The rear end of a servomotor needs a removable closure over its resolver. Take the joint face as zero, with x and y from the shaft's axis and y up.

- The housing behind which it sits is 138.9 across at the joint, with each flat 97 wide and the corners recessed; only its top stands higher, at y = 71. Its side walls are about 4.4 thick there.
- Four M5 threads, 13.5 deep, lie at (-42, 61.5) and quarter turns of it. Two 5 mm dowels at (-61.5, 42) and (61.5, -42) stand out 4.
- The turning shaft's tail, 12 across, reaches 5 past the joint.
- A connector box overhangs the top at y = 71.
- A fan may be fixed later at (±53, -10), (±53, 10), (±54, 31) and (±28, 52), without breaching the case.
- Coolant spray, IP65. Yearly need: 3,000.

A closure that must follow the housing's outline suits a die casting in A380; only the joint, the groove and the holes are then machined.

- It is 18 high with a flat crown that falls away as a shallow dome. The dome's wall is 3 thick, which leaves 10 mm behind the shaft's tail.
- Its sides lie flush with the housing's within 0.1 when it is centred. The 5.3 mm dowel holes let it shift by 0.15, so a step can reach 0.2. Its top lies at 70.5, under the box.
- It seats metal to metal. A 1.5 mm O-ring lies in a groove 1.15 deep, squeezed by 23%, and passes inside the screws and dowels. The rim is about 5.7 wide at the sides, so that it holds the groove and a lip inside it.
- The screws' counterbores leave 4 mm under the heads, so an M5 x 16 reaches 12 mm into the housing.
- The eight fan holes are cored 5 deep. A boss behind each leaves 2 mm of metal, so none opens into the case.

CAD program (build123d, mm):

```python
"""Rear cover. It seats metal to metal."""

from functools import cache
from math import cos, radians, sin, sqrt, tan
from build123d import *

BODY = 140
FLAT = 98
RECESS_R = 11
EDGE_R = 1.5
GROOVE_R = 2.5
GROOVE_DEPTH = 1.2
GROOVE_PITCH = 21.4
GROOVES = 4
TIE = (-42, 61.5)  # first of four screw lines, a quarter turn apart
DOWEL = (-61.5, 42)
DOWEL_D = 5
DOWEL_CORE_D = 4.4
DOWEL_IN = 6  # pressed in this far
DOWEL_LOOSE = DOWEL_D + 0.3
STOCK = 0.5  # on the faces of castings that are machined
CORE_DRAFT = 3
HOLE_CHAMFER = 0.3
FLANGE = 142
GLAND_DEPTH = 1.15
GLAND_W = 2
ROOF_RISE = 1  # the top lies this much further out than the other sides
REAR_WALL = 5
SCREW_BOSS_D = 12
COVER_INSET = 0.5
COVER_DRAFT = 1.5
COVER_H = 18
DOME_R, DOME_H = 230, 23
COVER_WALL, COVER_RIM = 3, 6.2  # the rim carries the O-ring's groove
COVER_BOSS_D = 15
COVER_SINK_D, FAN_HOLE_D = 9.4, 4.5
COVER_HOLE, COVER_SEAT = 5.5, 4  # M5
FAN_HOLE_DEPTH, FAN_BOSS_D = 5, 9  # blind holes for fixing a fan
FAN_HOLES = [(side * x, y) for side in (-1, 1) for x, y in ((53, -10), (53, 10), (54, 31), (28, 52))]
DRILL_POINT = 140
DOWN = (Align.CENTER, Align.CENTER, Align.MAX)


def slope(angle):
    return tan(radians(angle))


def polar(r, angle):
    return r * cos(radians(angle)), r * sin(radians(angle))


def rotated(corners, angle):
    c, s = polar(1, angle)
    return [(x * c - y * s, x * s + y * c, *rest) for x, y, *rest in corners]


def quartered(corners):
    """The corners of one quarter, repeated all round."""
    return [p for angle in (0, 90, 180, 270) for p in rotated(corners, angle)]


TIES = quartered([TIE])
COVER_DOWELS = [DOWEL, *rotated([DOWEL], 180)]


def outline(corners, plane=Plane.XY):
    """A face through corners (x, y), or (x, y, radius) where they are rounded."""
    with BuildSketch(plane) as sketch:
        with BuildLine():
            Polyline([c[:2] for c in corners], close=True)
        make_face()
        for x, y, radius in (c for c in corners if len(c) == 3):
            fillet(sketch.vertices().sort_by_distance((x, y, 0))[0], radius)
    face = sketch.sketch.face()
    return face if face.normal_at().dot(plane.z_dir) > 0 else -face


def new_corners(sketch, before):
    return [v for v in sketch.vertices() if min(v.distance_to(b) for b in before) > 0.01]


def section(corners):
    """Half a section of a round piece, from (radius, z)."""
    return outline(corners, Plane.XZ)


def cross(half, flat, edge_r, recess_r, roof=0):
    """Corners of a square with recessed corners; roof raises its top side."""
    corners = quartered([(half, flat, edge_r), (flat, flat, recess_r), (flat, half, edge_r)])
    return [(x, y + roof * (y > half - 0.01), r) for x, y, r in corners]


def body_sketch(z, inset=0, grooves=GROOVES, pitch=GROOVE_PITCH, roof=0):
    """The motor's outline. A raised roof has no grooves: it lies under the connector box."""
    half = BODY / 2 - inset
    row = [((k - (grooves - 1) / 2) * pitch, half + GROOVE_R - GROOVE_DEPTH) for k in range(grooves)]
    with BuildSketch(Plane.XY.offset(z)) as sketch:
        add(outline(cross(half, FLAT / 2 - inset, EDGE_R, RECESS_R + inset, roof)))
        with Locations(quartered(row)[grooves if roof else 0:]):
            Circle(GROOVE_R, mode=Mode.SUBTRACT)
    return sketch.sketch


def room_sketch(z, boss_d, wall=REAR_WALL):
    """Inside of the rear housing and its cover, with bosses for screws and dowels."""
    with BuildSketch(Plane.XY.offset(z)) as sketch:
        add(outline(cross(BODY / 2 - wall, FLAT / 2 - wall, 3, RECESS_R + wall)))
        before = list(sketch.vertices())
        with Locations(TIES + COVER_DOWELS):
            Circle(boss_d / 2, mode=Mode.SUBTRACT)
        fillet(new_corners(sketch, before), 3)
    return sketch.sketch


@cache
def blind_hole(d, depth, lead=HOLE_CHAMFER):
    """A drilled hole from z = 0 down, with a chamfered mouth and the drill's point."""
    mouth = [(d / 2 + lead, 0), (d / 2, -lead)] if lead else [(d / 2, 0)]
    with BuildPart() as hole:
        revolve(section([(0, 0), *mouth, (d / 2, -depth), (0, -depth - d / 2 * slope(90 - DRILL_POINT / 2))]))
    return hole.part


@cache
def core_pin(d, depth, angle=CORE_DRAFT):
    """A cored hole from z = 0 down."""
    with BuildPart() as hole:
        Cone(d / 2 - depth * slope(angle), d / 2, depth, align=DOWN)
    return hole.part


def face_groove(path):
    """An O-ring's groove from z = 0 down, along the rim of that sketch."""
    with BuildPart() as groove:
        with BuildSketch():
            offset(path, GLAND_W / 2)
            offset(path, -GLAND_W / 2, mode=Mode.SUBTRACT)
        extrude(amount=-GLAND_DEPTH)
    return groove.part


FLANGE_REACH = FLANGE / sqrt(2)


def dome_z(r, wall=0):
    """Height of the dome at that radius, outside or a wall further in."""
    return DOME_R - DOME_H - sqrt((DOME_R - wall) ** 2 - r ** 2)


def dome_section(wall=0):
    """All that lies in front of the dome and its flat crown."""
    crown = wall - COVER_H
    crown_r = sqrt((DOME_R - wall) ** 2 - (DOME_R - DOME_H - crown) ** 2)
    rim = (FLANGE_REACH - 10, dome_z(FLANGE_REACH - 10, wall))
    with BuildSketch(Plane.XZ) as sketch:
        with BuildLine():
            Polyline(rim, (rim[0], 5), (0, 5), (0, crown), (crown_r, crown))
            RadiusArc((crown_r, crown), rim, wall - DOME_R)
        make_face()
    return sketch.sketch


@cache
def cover_room():
    """The hollow of the cover, with a boss behind each fixing hole that keeps it blind."""
    with BuildPart() as room:
        extrude(room_sketch(STOCK, COVER_BOSS_D, COVER_RIM), amount=-COVER_H, taper=CORE_DRAFT)
        revolve(dome_section(COVER_WALL), mode=Mode.INTERSECT)
        fillet(room.faces().filter_by(lambda face: face.geom_type == GeomType.SPHERE)[0].outer_wire().edges(), 1)
        for x, y in FAN_HOLES:
            with Locations((x, y, dome_z(sqrt(x * x + y * y)) + FAN_HOLE_DEPTH + 2)):
                Cone(FAN_BOSS_D / 2 + 0.5, FAN_BOSS_D / 2, FAN_HOLE_DEPTH + 3, rotation=(0, 0, 90), align=DOWN, mode=Mode.SUBTRACT)
    return room.part


@cache
def rear_cover_casting():
    """Origin on the joint face, where it is parted."""
    with BuildPart() as casting:
        extrude(body_sketch(STOCK, COVER_INSET, 2 * GROOVES + 1, GROOVE_PITCH / 2, ROOF_RISE), amount=-COVER_H - 1, taper=COVER_DRAFT)
        revolve(dome_section(), mode=Mode.INTERSECT)
        add(cover_room(), mode=Mode.SUBTRACT)
        with Locations([(x, y, STOCK) for x, y in COVER_DOWELS]):
            add(core_pin(DOWEL_CORE_D, DOWEL_IN - 1), mode=Mode.SUBTRACT)
        with Locations([(x, y, -COVER_SEAT) for x, y in TIES]):
            Cone(COVER_SINK_D / 2 + 0.5, COVER_SINK_D / 2, 10, align=DOWN, mode=Mode.SUBTRACT)
        with Locations([(x, y, dome_z(sqrt(x * x + y * y)) + FAN_HOLE_DEPTH) for x, y in FAN_HOLES]):
            Cone(FAN_HOLE_D / 2 + 0.15, FAN_HOLE_D / 2 - 0.4, FAN_HOLE_DEPTH + 2, align=DOWN, mode=Mode.SUBTRACT)
    return casting.part


@cache
def cover_seal_path():
    """The O-ring follows the rear housing's rim, inside the screws and dowels."""
    with BuildSketch() as path:
        offset(room_sketch(0, SCREW_BOSS_D), GLAND_W / 2)
    return path.sketch


with BuildPart() as cover:
    add(rear_cover_casting())
    split(bisect_by=Plane.XY, keep=Keep.BOTTOM)
    add(face_groove(cover_seal_path()), mode=Mode.SUBTRACT)
    with Locations(TIES):
        Hole(COVER_HOLE / 2)
    with Locations(COVER_DOWELS):
        add(blind_hole(DOWEL_LOOSE, DOWEL_IN - 1), mode=Mode.SUBTRACT)

result = cover.part
```
